Last wheel in the drive that rolls a robot's forearm; it turns the hollow shaft that the forearm hangs on. Datum is the rear face of the shaft's bearing, and all distances run backwards from it.

- **Bearing:** inner ring Ø70 bore, Ø79.6 outside. The wheel must press on that ring alone.
- **Shaft:** hollow, 36 mm bore, seat ground to Ø68.08 as far as 17 mm back.
- **Ring nut:** M68 × 1, Ø74, its face 18 mm back. It clamps wheel and ring with 30 kN.
- **Bearing retainer:** from 0 to 6 mm, Ø92 inside, Ø134 outside.
- **Driving pinion:** 14 teeth, module 1.25, profile shift +0.3, centre distance 78.75 mm, teeth from 5.75 to 16.75 mm.
- **Another wheel** sweeps past from 18.75 mm on.

Peak torque is 70 N m, reversing, in grease. Backlash 0.04 mm. 1,500 a year.

Centre distance and pinion give 112 teeth, with a shift of −0.3 that cancels the pinion's.

The teeth must pass between the retainer and the other wheel, a gap of 12.75 mm. A rim 11 mm wide leaves 1 mm in front and 0.75 behind. From it a hub of Ø78 runs 7 mm forward through the retainer, with 7 mm to spare all round, and meets the bearing's inner ring. The whole wheel is 18 mm long, so the nut clamps it straight through. The hub's 0.5 mm chamfer leaves a face of Ø77, so on the ring that is 30,000 / (π/4 × (77² − 70²)) = 37 MPa.

The Ø68 bore has 0.08 mm of interference. Under the rim alone it grips with about 72 MPa, good for 0.1 × 72 × π × 68² × 10 / 2 = 520 N m, so no key is needed.

Peak tooth force is 70 / 0.07 = 1,000 N. The wheel is 16MnCr5, turned, hobbed, case hardened and ground where it fits.

CAD program (build123d, mm):

```python
"""J4 final gear, the last wheel of the forearm's drive.

z = 0 is its rear face, against the ring nut, 18 mm behind the brief's datum. z runs forward, and the hub meets the bearing at z = 18.
"""

import math
from typing import NamedTuple
from build123d import *

FRONT = Vector(1, 0, 0)
UP = Vector(0, 0, 1)
LEAD_IN = 0.5  # chamfer on bores and shaft ends
SEAL_LEAD = 0.7
LEAD_ANGLE = 30
LEAD_SLOPE = math.tan(math.radians(LEAD_ANGLE))
J4_THIN = 0.02
PITCH = {3: 0.5, 4: 0.7, 5: 0.8, 6: 1, 8: 1.25, 10: 1.5, 12: 1.75, 16: 2}
CLEAR = {3: 3.4, 4: 4.5, 5: 5.5, 6: 6.6, 8: 9, 10: 11, 12: 13.5, 16: 18}


class Holes(NamedTuple):
    """Holes whose mouths lie at spots, on a face that looks along out."""
    name: str
    out: Vector
    spots: list
    d: float
    depth: float
    kind: str = "drilled"  # or tapped, reamed, countersunk, plunged
    through: bool = False
    seat: tuple = ()  # counterbore or spot face above the mouth: diameter, height
    passage: float = 0  # a tapped hole's drill goes on to this depth

    @property
    def drill_d(self):
        return round(self.d - PITCH[self.d] + 0.01, 1) if self.kind == "tapped" else self.d - 0.2 * (self.kind == "reamed")

    @property
    def drill_depth(self):
        spare = 2 * PITCH[self.d] if self.kind == "tapped" else 1.5 * (self.kind == "reamed")
        return self.passage or self.depth + spare * (not self.through)


class Bore(NamedTuple):
    """A stepped bore: (diameter, depth from the face) for each step. The fits get a chamfer, the steps among leads a seal's lead-in."""
    name: str
    out: Vector
    at: tuple
    steps: list
    fits: tuple = (0,)
    leads: tuple = ()

    def lead_in(self, k):
        """A step's chamfer: its width a side, and its angle to the axis."""
        if k in self.leads:
            return SEAL_LEAD, LEAD_ANGLE
        return LEAD_IN * (k in self.fits and (k == 0 or self.steps[k - 1][0] - self.steps[k][0] > 10)), 45


class Mouth(NamedTuple):
    """A seal's lead-in at the far end of a bore that is cut from the other side."""
    name: str
    out: Vector
    at: tuple
    d: float


class Flat(NamedTuple):
    """A milled seat: the box between two corners is cut away, with upright edges of radius r."""
    name: str
    out: Vector
    low: tuple
    high: tuple
    r: float = 11


class Teeth(NamedTuple):
    module: float
    count: int
    start: float
    end: float
    thin: float
    shift: float = 0

    @property
    def tip_d(self):
        return self.module * (self.count + 2 + 2 * self.shift)


class Round(NamedTuple):
    """A turned piece from z = 0 up: (diameter, z where it ends) for each step outside and inside. leads: the lead-in of the outer edge at a z."""
    outside: list
    inside: list = []
    edge: float = LEAD_IN
    leads: dict = {}


def facing(at, out, toward=None):
    """The plane at a point whose z is out and whose x is toward."""
    return Plane(at, x_dir=toward or (UP if abs(out.X) > 0.9 else FRONT), z_dir=out)


KEYS = {16: (5, 10.3), 10: (3, 6.4), 9: (3, 5.9)}  # ISO 773 by shaft: width, keyway's floor from the axis
J4_FINAL_TEETH = Teeth(1.25, 112, 0, 11, J4_THIN, -0.3)
J4_HUB_L = 18
J4_THREAD_D = 68
J4_FINAL = Round([(J4_FINAL_TEETH.tip_d, J4_FINAL_TEETH.end), (78, J4_HUB_L)], [(J4_THREAD_D, J4_HUB_L)])


def corner_arcs(corners):
    """For each corner (a, b, radius) of an outline: where its rounding starts, its middle and its end."""
    points, arcs = [Vector(c[0], c[1]) for c in corners], []
    for k, (p, corner) in enumerate(zip(points, corners)):
        r = corner[2] if len(corner) > 2 else 0
        u, v = (points[k - 1] - p).normalized(), (points[(k + 1) % len(points)] - p).normalized()
        half = math.acos(u.dot(v)) / 2
        arcs.append((p + u * (r / math.tan(half)), p + (u + v).normalized() * (r / math.sin(half) - r), p + v * (r / math.tan(half))))
    return arcs


def outline(corners):
    """A sketch through corners (a, b) or (a, b, radius)."""
    clockwise = sum(p[0] * q[1] - q[0] * p[1] for p, q in zip(corners, [*corners[1:], corners[0]])) < 0
    arcs = corner_arcs(corners[::-1] if clockwise else corners)
    with BuildSketch() as sketch:
        with BuildLine():
            for (start, middle, end), following in zip(arcs, arcs[1:] + arcs[:1]):
                if (end - start).length > 1e-6:
                    ThreePointArc(start, middle, end)
                if (following[0] - end).length > 1e-6:
                    Line(end, following[0])
        make_face()
    return sketch.sketch


def oblong(a0, a1, b0, b1, r=0):
    return [(a0, b0, r), (a1, b0, r), (a1, b1, r), (a0, b1, r)]


def sink_d(hole_d):
    """The countersink for an ISO 10642 head in a clearance hole."""
    return round(2.24 * next(m for m, d in CLEAR.items() if d == hole_d), 1)


def section_of(feature):
    """Half the section (radius, z) of a hole or bore, with its mouth at z = 0."""
    if isinstance(feature, Bore):
        points, z = [], 0
        for k, (d, depth) in enumerate(feature.steps):
            lead, angle = feature.lead_in(k)
            points += [(d / 2 + lead, z), (d / 2, z - lead / math.tan(math.radians(angle)))] if lead else [(d / 2, z)]
            z = -depth
            points.append((d / 2, z))
    elif isinstance(feature, Mouth):
        points = [(feature.d / 2 + SEAL_LEAD, 0), (feature.d / 2 - SEAL_LEAD, -2 * SEAL_LEAD / LEAD_SLOPE)]
    else:
        r = feature.d / 2
        points = [(feature.seat[0] / 2, feature.seat[1]), (feature.seat[0] / 2, 0)] if feature.seat else []
        points += [(sink_d(feature.d) / 2, 0), (r, r - sink_d(feature.d) / 2)] if feature.kind == "countersunk" else [(r, 0)]
        points.append((r, -feature.depth))
        if feature.drill_depth > feature.depth:
            points += [(feature.drill_d / 2, -feature.depth), (feature.drill_d / 2, -feature.drill_depth)]
    return [(0, points[0][1]), *points, (0, points[-1][1])]


def machine(*features):
    """Cuts seats, bores and holes into the piece that is being built."""
    for feature in features:
        if isinstance(feature, Flat):
            plane = facing((Vector(feature.low) + Vector(feature.high)) / 2, feature.out)
            a, b, h = (abs(v) for v in plane.to_local_coords(Vector(feature.high)))
            extrude(plane * outline(oblong(-a, a, -b, b, feature.r)), h, both=True, mode=Mode.SUBTRACT)
            continue
        with BuildPart() as cutter:
            revolve(Plane.XZ * outline(section_of(feature)), Axis.Z)
        with Locations(*[facing(p, feature.out) for p in (feature.spots if isinstance(feature, Holes) else [feature.at])]):
            add(cutter.part, mode=Mode.SUBTRACT)


def contour(shape, inside=False):
    """The line (radius, z) along turned steps, with a chamfer or a lead-in on each proud edge."""
    steps, way, leads = (shape.inside, -1, {}) if inside else (shape.outside, 1, shape.leads)
    points, start = [], 0

    def broken(r, z, size, along):
        if size <= 0:
            return [(r, z)]
        wide, long = (leads[z], leads[z] / LEAD_SLOPE) if z in leads else (size, size)
        return [(r - way * wide, z), (r, z + along * long)][::along]

    for k, (d, end) in enumerate(steps):
        low, high = (min(shape.edge, way * (d - steps[n][0]) / 4) if 0 <= n < len(steps) else shape.edge for n in (k - 1, k + 1))
        points += broken(d / 2, start, low, 1) + broken(d / 2, end, high, -1)
        start = end
    return points


def turn(shape):
    inside = contour(shape, True) or [(0, 0), (0, shape.outside[-1][1])]
    revolve(Plane.XZ * outline(contour(shape) + inside[::-1]), Axis.Z)


def cut_teeth(teeth):
    """Involute teeth of 20 degrees, the first on +x."""
    m, pressure = teeth.module, math.radians(20)
    pitch_r = m * teeth.count / 2
    base_r, root_r, tip_r = pitch_r * math.cos(pressure), pitch_r + m * (teeth.shift - 1.25), teeth.tip_d / 2 + 0.1
    thickness = m * (math.pi / 2 + 2 * teeth.shift * math.tan(pressure)) - teeth.thin

    def flank(r, side):
        roll = math.acos(min(base_r / r, 1))
        half_tooth = thickness / (2 * pitch_r) + math.tan(pressure) - pressure - math.tan(roll) + roll
        a = math.pi / teeth.count + side * (math.pi / teeth.count - half_tooth)
        return r * math.cos(a), r * math.sin(a)

    foot_r = max(base_r, root_r)
    with BuildSketch() as gap:
        with BuildLine():
            for side in (-1, 1):
                ThreePointArc(*[flank(r, side) for r in (foot_r, (foot_r + tip_r) / 2, tip_r)])
                if foot_r > root_r:
                    Line(flank(root_r, side), flank(foot_r, side))
            for r in (root_r, tip_r):
                Line(flank(r, -1), flank(r, 1)) if r == root_r else RadiusArc(flank(r, -1), flank(r, 1), -r)
        make_face()
    with BuildPart() as cutter:
        extrude(Plane.XY.offset(teeth.start) * gap.sketch, teeth.end - teeth.start, dir=UP)
    with PolarLocations(0, teeth.count):
        add(cutter.part, mode=Mode.SUBTRACT)


def cut_keyway(shaft_d, length):
    width, floor = KEYS[shaft_d]
    extrude(outline(oblong(0, floor, -width / 2, width / 2)), length, mode=Mode.SUBTRACT)


shape = J4_FINAL
teeth = J4_FINAL_TEETH
keyed = False
holes = ()

with BuildPart() as piece:
    turn(shape)
    if teeth:
        cut_teeth(teeth)
    if keyed:
        cut_keyway(*shape.inside[0])
    machine(*holes)

result = piece.part
```
